At the top of a spring door hinge the fitter winds the spring and locks it. This part takes the key, holds the spring's end and closes the barrel. Depths are from the leaf's end face.

- Barrel: 12 mm bore, 16 mm outside. The part turns in it while being set.
- Spring: a pack of flat steel strips, 5 × 7 mm in section, its end 9 to 10 mm deep. The outer strips lean up to 8 degrees when wound.
- The spring's tube, 9 mm bore, ends 17 to 18 mm deep.
- Locking pin: 2.4 mm, crossing the axis at 5.5 mm depth through both barrel walls. It locks three settings, 45 degrees apart. Hole heights may differ by 0.2 mm, and the part must be able to shift to suit.
- Key: 6 mm hexagon, ISO 2936, from above.
- Torque: 3.2 N m.
- It may stand 8 mm above the leaf.
- In view, indoors with some damp. 50,000 a year.

A hexagon at one end and a blind rectangular seat at the other would be slow to machine, so the part is a zinc die casting, cored from both ends and dark chromed.

The plug is turned to 11.88 mm to run in the barrel, and is 17 mm long to meet the tube. The seat is 5.8 × 7.3 mm at its floor, which lies at 9 mm depth. It flares 2.5 degrees a side, so the strips bear near the floor while they lean little. Fully wound, at 8 degrees, they lean further than the walls and press on the corners near the mouth as well. A round mouth, 9.5 mm wide and 2 mm long, gathers the strips, and its closed rim braces the seat.

The 16 mm head stands 5 mm out, and the key socket sinks 6 mm from its top. Below the socket a round core keeps the wall even.

Three 2.5 mm cross holes, 45 degrees apart, give the settings. The head's underside is faced back 0.25 mm from the leaf, so the part can move up or down until the pin enters.

The model, in CadQuery:

```python
"""Adjusting cap."""

from math import radians, tan
import cadquery as cq

BARREL_D = 16
BORE_D = 12
PIN_HOLE_D = 2.5  # through both walls, so that each pin works in double shear
PIN_INSET = 5.5  # from the leaf's end
TUBE_BORE = 9
CAP_H = 5  # beyond the leaf's end
HEAD_GAP = 0.25  # under the head with the pin holes in line, so the cap can move either way to its pin
CAP_EDGE = 0.5
PLUG_D, PLUG_L = BORE_D - 0.12, 17  # running fit
LEAD = 0.3  # lead-in chamfers
SEAT_W, SEAT_H, SEAT_DEPTH = 5.8, 7.3, 8  # seat of the pack, with room for its outer blades to lean as it twists
SEAT_R, FLOOR_R = 0.7, 0.3
SEAT_DRAFT = 2.5  # keeps the pack bearing near the floor until it is wound far
MOUTH_D, MOUTH_L = TUBE_BORE + 0.5, 2  # gathers the blades; its round rim hoops the seat
KEY_AF, KEY_DEPTH = 6.05, 6  # socket for a 6 mm hex key, ISO 2936
CORE_D, CORE_DEPTH, CORE_R, CORE_DRAFT = 5.9, 7.5, 0.5, 2  # keeps the casting's wall even
DRAFT = 1  # on the cast head, socket and mouth
STEPS, STEP_ANGLE = 3, 45  # tension holes; the one at 0, for the tightest setting, also lines up with the hinge flat and the spring let off
BARREL_R = BARREL_D / 2
STEP_HOLES = [-i * STEP_ANGLE for i in range(STEPS)]


def cap_body():
    """Head below z = 0, plug above."""
    head = (
        cq.Workplane("XY")
        .circle(BARREL_R)
        .extrude(-CAP_H, taper=DRAFT)
        .faces("<Z")
        .edges()
        .fillet(CAP_EDGE)
    )
    plug = cq.Workplane("XY").circle(PLUG_D / 2).extrude(PLUG_L).faces(">Z").edges().chamfer(LEAD)
    return head.union(plug)


def cap_cores():
    """The hollows that the die forms: blade seat with its mouth, key socket and core"""
    throat = MOUTH_D / 2 - MOUTH_L * tan(radians(DRAFT))
    seat = (
        cq.Workplane("XY", origin=(0, 0, PLUG_L - SEAT_DEPTH))
        .placeSketch(cq.Sketch().rect(SEAT_W, SEAT_H).vertices().fillet(SEAT_R))
        .extrude(SEAT_DEPTH - MOUTH_L, taper=-SEAT_DRAFT)
        .faces("<Z")
        .edges()
        .fillet(FLOOR_R)
    )
    mouth = (
        cq.Workplane("XZ")
        .polyline(
            [
                (0, PLUG_L),
                (MOUTH_D / 2, PLUG_L),
                (throat, PLUG_L - MOUTH_L),
                (0, PLUG_L - MOUTH_L - throat),
            ]
        )
        .close()
        .revolve(360, (0, 0, 0), (0, 1, 0))
    )
    socket = (
        cq.Workplane("YX", origin=(0, 0, KEY_DEPTH - CAP_H))
        .polygon(6, KEY_AF, circumscribed=True)
        .workplane(offset=KEY_DEPTH)
        .polygon(6, KEY_AF + 2 * KEY_DEPTH * tan(radians(DRAFT)), circumscribed=True)
        .loft(ruled=True)
        .rotate((0, 0, 0), (0, 0, 1), 30)
    )
    core = (
        cq.Workplane("XY", origin=(0, 0, KEY_DEPTH - CAP_H))
        .circle(CORE_D / 2)
        .extrude(CORE_DEPTH + CAP_H - KEY_DEPTH, taper=CORE_DRAFT)
        .faces(">Z")
        .edges()
        .fillet(CORE_R)
    )
    return seat.union(mouth).union(socket).union(core)


angles = STEP_HOLES

gap = cq.Workplane("XY").circle(BARREL_D).circle(PLUG_D / 2).extrude(-HEAD_GAP)
cap = cap_body().cut(cap_cores()).cut(gap)

pin_hole = cq.Workplane("YZ", origin=(0, 0, PIN_INSET)).circle(PIN_HOLE_D / 2).extrude(BARREL_D, both=True)
for angle in angles:
    cap = cap.cut(pin_hole.rotate((0, 0, 0), (0, 0, 1), angle))

result = cap
```
